- One of two side plates that hold the eight slanted rollers of a 305 mm mecanum wheel. 200 a year.
- Datum: the inner face, which lies on the hub, and the wheel's axis.
- Hub: 119.9 mm spigot, at least 8 mm long; eight M8 threads on a 155 mm circle, starting at 22.5 degrees; an 8 mm dowel at 73 mm radius, 0 degrees, 12 mm proud.
- Rollers: every 45 degrees from 0. Their middles lie 119 mm from the axis and 54 mm inside the datum. Seen from outside, each axle leans 45 degrees anticlockwise as it comes out.
- Each roller is a barrel 156 mm long, 67 mm across at the middle and 44 at the ends. Its 34 mm end caps lie 80.95 mm from its middle. It must come out at the rim with both plates on.
- Axles: 11.95 mm up to 91.5 mm from the roller's middle and thinner beyond, with M10 nuts and 20 mm washers bearing at 93 mm.
- Worst load: 8.6 kN on one axle end.
- The wheel is 160 mm wide overall; the hub takes 108.

Eight axle seats must stand at 45 degrees, and each roller has only 0.1 mm of play between its two. Ears bent from sheet wouldn't hold that. I turn a 6061-T6 disc, 290 mm across and 26 mm thick, and mill the slanted features into it. The thickness uses the full width: 108 + 2 x 26 = 160 mm.

Each roller's end lies in a conical pocket, more than 2 mm clear of the barrel so that the tread can bulge. The pocket is open toward the rim, so the roller slides out once its axle is drawn.

Behind the seat, 12 mm of metal holds the axle. The axle's full diameter bears on 10 mm of it, from the end of the hole's lead-in at 81.5 mm to 91.5 mm. The worst load presses there with 8,600 / (12 x 10) = 72 MPa, which 6061-T6 bears easily. A 28 mm pocket beyond takes washer, nut and socket.

Turned over, the plate keeps its hand, so the same piece serves both sides of the wheel. The dowel lines up the two plates' axle holes.

The model, in build123d:

```python
"""Wheel plate right. Its inner face is z = 0. One wheel has two plates of the same hand."""

from math import cos, radians, sin
from build123d import *

WHEEL_R = 152.5
LEAD = 0.5  # lead-in chamfer of bores, spigots and dowel holes
CLEARANCE = {5: 5.5, 6: 6.6, 8: 9, 10: 11}
COUNTERBORE = {5: 9.5, 6: 11, 8: 14.5, 10: 17.5}
DOWEL_D = 8
DOWEL_REAM, DOWEL_DRILL, DOWEL_CORE = 12.5, 14, 7.8  # reamed depth; depth and size of the drilled hole
WHEEL_W = 160
PLATE_D, PLATE_T, PLATE_EDGE, PLATE_CIRCLE, PLATE_SINK = 290, 26, 2.5, 155, 9
SPIGOT_D = 120
HUB_L = WHEEL_W - 2 * PLATE_T
HUB_DOWEL_R = 73
ROLLERS, SLANT, ROLLER_CIRCLE_R = 8, 45, 119
ROLLER_R = WHEEL_R - ROLLER_CIRCLE_R
SEAT_S, NUT_S, NUT_POCKET = 81, 93, 28  # along the axle, from the roller's middle
SCOOP_R, SCOOP_MOUTH_R, SCOOP_L, SCOOP_FILLET = 24.5, 33.5, 40, 3
AXLE_D = 12


def face(origin, normal):
    """The place of a hole or a screw: Z points out of the material."""
    return Plane(origin, z_dir=normal).location


def on_front(spots, z):
    return [face((x, y, z), (0, 0, 1)) for x, y in spots]


def on_back(spots, z):
    return [face((x, y, z), (0, 0, -1)) for x, y in spots]


def ring(d, count, start=0):
    return [(d / 2 * cos(radians(start + 360 * k / count)), d / 2 * sin(radians(start + 360 * k / count))) for k in range(count)]


def turned(outline):
    """A body of revolution about Z, from its (radius, z) corners."""
    with BuildPart() as body:
        with BuildSketch(Plane.XZ):
            Polygon(*outline, align=None)
        revolve(axis=Axis.Z)
    return body.part


def stepped(*steps):
    """A hole as a solid: (diameter, depth) for each step, from z = 0 downward."""
    outline, z = [(0, 0)], 0
    for d, depth in steps:
        outline += [(d / 2, -z), (d / 2, -depth)]
        z = depth
    return turned(outline + [(0, -z)])


def counterbored(m, sink, depth):
    return stepped((COUNTERBORE[m], sink), (CLEARANCE[m], depth))


def dowel_hole(d=DOWEL_D):
    r, core = d / 2, DOWEL_CORE / 2
    return turned([(0, 0), (r + LEAD, 0), (r, -LEAD), (r, -DOWEL_REAM), (core, -DOWEL_REAM), (core, -DOWEL_DRILL), (0, -DOWEL_DRILL)])


def holes(hole, places):
    return [place * hole for place in places]


def rims(part, d):
    return part.edges().filter_by(GeomType.CIRCLE).filter_by(lambda edge: abs(2 * edge.radius - d) < 0.01)


def roller_seat(k, hand):
    """Roller k in its wheel: Z along the axle toward the outer plate, X away from the hub."""
    return Rot(0, 0, 360 * k / ROLLERS) * Pos(ROLLER_CIRCLE_R, 0, 0) * Rot(-hand * SLANT, 0, 0)


PLATE_SCREWS = ring(PLATE_CIRCLE, ROLLERS, 180 / ROLLERS)


def scoop():
    """Room for a roller's end in a wheel plate: a cone round the axle, open toward the rim."""
    with BuildPart() as room:
        with BuildSketch(Plane.YZ) as section:
            Polygon((0, SEAT_S), (0, SEAT_S - SCOOP_L), (SCOOP_MOUTH_R, SEAT_S - SCOOP_L), (SCOOP_R, SEAT_S), align=None)
            fillet(section.vertices().group_by(Axis.Y)[-1].sort_by(Axis.X)[-1], SCOOP_FILLET)
        half = section.sketch
        revolve(axis=Axis.Z, revolution_arc=180)
        extrude(half + mirror(half, Plane.XZ, mode=Mode.PRIVATE), amount=ROLLER_R, dir=(1, 0, 0))
    return room.part


def plate_seats(hand):
    return [Pos(0, 0, -HUB_L / 2) * roller_seat(k, hand) for k in range(ROLLERS)]


seats, room, mouth, r = plate_seats(1), scoop(), NUT_S + 2 * PLATE_T, AXLE_D / 2
# the nut's pocket and the axle's hole, which has a lead-in at both ends
pocket = turned([(0, SEAT_S), (r + LEAD, SEAT_S), (r, SEAT_S + LEAD), (r, NUT_S - LEAD), (r + LEAD, NUT_S), (NUT_POCKET / 2, NUT_S), (NUT_POCKET / 2, mouth), (0, mouth)])
with BuildPart() as plate:
    with BuildSketch():
        Circle(PLATE_D / 2)
        Circle(SPIGOT_D / 2, mode=Mode.SUBTRACT)
    extrude(amount=PLATE_T)
    chamfer(rims(plate, PLATE_D).sort_by(Axis.Z)[-1], PLATE_EDGE)
    chamfer([*rims(plate, SPIGOT_D), rims(plate, PLATE_D).sort_by(Axis.Z)[0]], 2 * LEAD)
    add(holes(room, seats), mode=Mode.SUBTRACT)
    add(holes(pocket, seats), mode=Mode.SUBTRACT)
    add(holes(counterbored(8, PLATE_SINK, PLATE_T), on_front(PLATE_SCREWS, PLATE_T)), mode=Mode.SUBTRACT)
    add(holes(dowel_hole(), on_back([(HUB_DOWEL_R, 0)], 0)), mode=Mode.SUBTRACT)

result = plate.part
```
